A lifting head hangs at both ends from an outrigger, which takes two guide rods and one air cylinder's rod. Datum: the middle of the head's end wall, at the height where the rods seat.

- End of the head: 460 mm wide, three M8 bolts 27 mm above the datum, at -110, 0 and 110 mm.
- Guide rods, 20 mm: 85 mm out from the wall, at ±190 mm. Each is held by an M8 screw from below and a flanged holder with two M6 screws, 24 mm to either side.
- Cylinder joint: M16 stud, 85 mm out, 40 mm to one side of the middle; at the head's other end it is on the other side.
- Worst load: 990 N upward at the joint, with the head blocked.
- 40 a year.

Rods that seat on a level face and bolts that enter an upright wall make this an angle. I fold it from 5 mm S235, 460 mm wide, with a 115 mm ledge that covers the holders and a flange 45 mm high.

The pull of 990 N at 85 mm gives 84 N m. Spread over the width, the flange's weakest section is the bolt row: (460 - 27) x 5² / 6 = 1,804 mm³, so 47 MPa. The flange's top edge bears on the wall 13 mm above the bolts, which then share 6.5 kN, easy for three M8.

The ledge has a 17 mm hole on both sides of the middle, though each copy uses only one. That way the same bar fits either end of the head. Outer corners are rounded to 10 mm and the bar is powder coated.

The model, in FreeCAD:

```python
"""Cross bar. Both ends of the head take the same bar, so it has a hole for the piston rod on either side.

x points out from the end wall. z = 0 is the ledge's underside, 5 mm below the datum, where the rods seat.
"""

import math

import FreeCAD as App
import Part
from FreeCAD import Vector

RIGHT = Vector(1, 0, 0)
UP = Vector(0, 0, 1)
BOTH = (-1, 1)
CLEAR = {3: 3.4, 4: 4.5, 5: 5.5, 6: 6.6, 8: 9, 10: 11, 12: 13.5}
PLATE_T = 5
ROD_SPAN = 830
ROD_Y = 190
CYLINDER_Y = 40
HEAD_L = 660
HEAD_W = 460
BAR_Z, BAR_H, BAR_REACH, BAR_BOLT_Z, BAR_BOLT_YS = 1160, 45, 115, 1192, (-110, 0, 110)
ROD_OFF = (ROD_SPAN - HEAD_L) / 2
SUPPORT_HOLE = 24


def bore(d, depth, way, *mouths):
    return [Part.makeCylinder(d / 2, depth, Vector(*mouth), way) for mouth in mouths]


def fold(reach, length, height, t):
    """A square bend of inner radius t with its flange and ledge. The origin is the middle of the outer mould line."""
    def point(x, z):
        return Vector(x, -length / 2, z)

    def bend(r):
        middle = 2 * t - r * math.sqrt(0.5)
        return Part.Arc(point(2 * t, 2 * t - r), point(middle, middle), point(2 * t - r, 2 * t)).toShape()

    flange = Part.makePolygon([point(0, 2 * t), point(0, height), point(t, height), point(t, 2 * t)])
    ledge = Part.makePolygon([point(2 * t, t), point(reach, t), point(reach, 0), point(2 * t, 0)])
    profile = Part.Wire([bend(2 * t)] + flange.Edges + [bend(t)] + ledge.Edges)
    return Part.Face(profile).extrude(Vector(0, length, 0))


bar = fold(BAR_REACH, HEAD_W, BAR_H, PLATE_T)
corners = [e for e in bar.Edges if e.BoundBox.XMin > BAR_REACH - 0.01 and e.BoundBox.YLength < 0.01]
bar = bar.makeFillet(10, corners)

holes = bore(17, PLATE_T, UP, *[(ROD_OFF, s * CYLINDER_Y, 0) for s in BOTH])
holes += bore(CLEAR[8], PLATE_T, UP, *[(ROD_OFF, s * ROD_Y, 0) for s in BOTH])
holes += bore(CLEAR[6], PLATE_T, UP, *[(ROD_OFF, a * ROD_Y + b * SUPPORT_HOLE, 0) for a in BOTH for b in BOTH])
holes += bore(CLEAR[8], PLATE_T, RIGHT, *[(0, y, BAR_BOLT_Z - BAR_Z) for y in BAR_BOLT_YS])

result = bar.cut(holes)
Part.show(result)
```
